- Two identical rings let a hand knob turn against a centrifuge lid that stands still: one between knob and lid, one between the lid and a steel washer below.
- Both go round the knob's 22 mm journal.
- Bearing faces, anodised on knob and lid: the knob's is 36 mm across, the lid's flat is 72 mm across with its bore chamfered to 23 mm, and the steel washer is 34 mm across.
- Axial room: 7.9 mm from the knob's face to the circlip, less 4 mm of lid and 1.5 mm of steel washer, with some play left over.
- Load on the upper ring: up to 2.2 kN, standing still at speed. The knob is retightened at every run.
- No lubricant near samples. Ethanol, detergent, and steam at 121 °C with the lid unclamped.
- 1,200 a year.

Anodised faces rubbing dry would wear, and grease isn't allowed, so the ring itself has to be slippery and stand steam. PTFE does both. It is cut from 1 mm skived sheet, which needs no moulding tool for a plain ring.

Two rings of 1 mm fill 2 mm of the 2.4 mm available and leave 0.4 mm of play. The 22.5 mm bore runs free on the journal. At 32 mm outside, the ring is backed fully by the knob's face and by the steel washer.

The worst pressure is 2,200 N over 388 mm², or 5.7 MPa. PTFE creeps a little under that. The thin section limits the loss, retightening at each run takes it up, and the ring is unclamped when it is hot.

The part in OpenSCAD (millimetres):

```openscad
// Thrust washer.

$fn = 96;

THRUST_D = 32;  // one above the lid and one below
THRUST_T = 1;
WASHER_BORE = 22.5;
outer = THRUST_D;
bore = WASHER_BORE;
thickness = THRUST_T;

linear_extrude(height = thickness)
    difference() {
        circle(d = outer);
        circle(d = bore);
    }
```
